The deck of a track-mounted robot widens in a step, from 365 to 457 either side of its middle. Skirts hang from its edges to hide the running gear; we need the piece that closes the step itself.

The deck is 20 thick. The skirts that it meets are 3 thick, with outer faces at 368 and 460. Measured down from the deck's top, the running gear ends at 156, and fixed foot covers pass at 222. It must come off with hand tools, and sees only dust, spatter and the odd boot. We use 240 a year.

Nothing loads this piece but a kick, so it is flat 3 mm S235, laser cut, the same thickness as the skirts it meets.

It is 94.8 wide: from 0.2 outside the deck's narrow edge to the outer face of the wide skirt at 460, whose end it covers. It hangs 172 down from the deck's top. That hides the running gear with 16 to spare and stays 50 above the foot covers.

Two 5.5 mm holes for M5 screws sit 10 below the top, at the middle of the deck's edge, where a thread has equal metal above and below. They are 45 apart. The corners are rounded by 2.

The part in CadQuery (millimetres):

```python
"""Step skirt, drawn on the deck's +y side; the same piece, turned half round, closes the step on the other. y runs out from the deck's middle, and z up from the floor: the deck's top lies at z = 372, and the face of its step at x = 760."""

import cadquery as cq

CLEARANCE = {5: 5.5}
BUTT_GAP = 0.2
DECK_TOP = 372
DECK_STEP = 760
DECK_NARROW = 365
DECK_WIDE = 457
SKIRT_T = 3
SKIRT_LOW = 200
SKIRT_SCREW_Z = 362
STEP_SKIRT_YS = (390, 435)

ys = (DECK_NARROW + BUTT_GAP, DECK_WIDE + SKIRT_T)

skirt = (
    cq.Workplane("YZ", origin=(DECK_STEP - SKIRT_T, 0, 0))
    .moveTo(sum(ys) / 2, (SKIRT_LOW + DECK_TOP) / 2)
    .rect(ys[1] - ys[0], DECK_TOP - SKIRT_LOW)
    .extrude(SKIRT_T)
    .edges("|X")
    .fillet(2)
)

holes = (
    cq.Workplane("YZ", origin=(DECK_STEP - SKIRT_T, 0, 0))
    .pushPoints([(y, SKIRT_SCREW_Z) for y in STEP_SKIRT_YS])
    .circle(CLEARANCE[5] / 2)
    .extrude(SKIRT_T)
)

result = skirt.cut(holes)
```
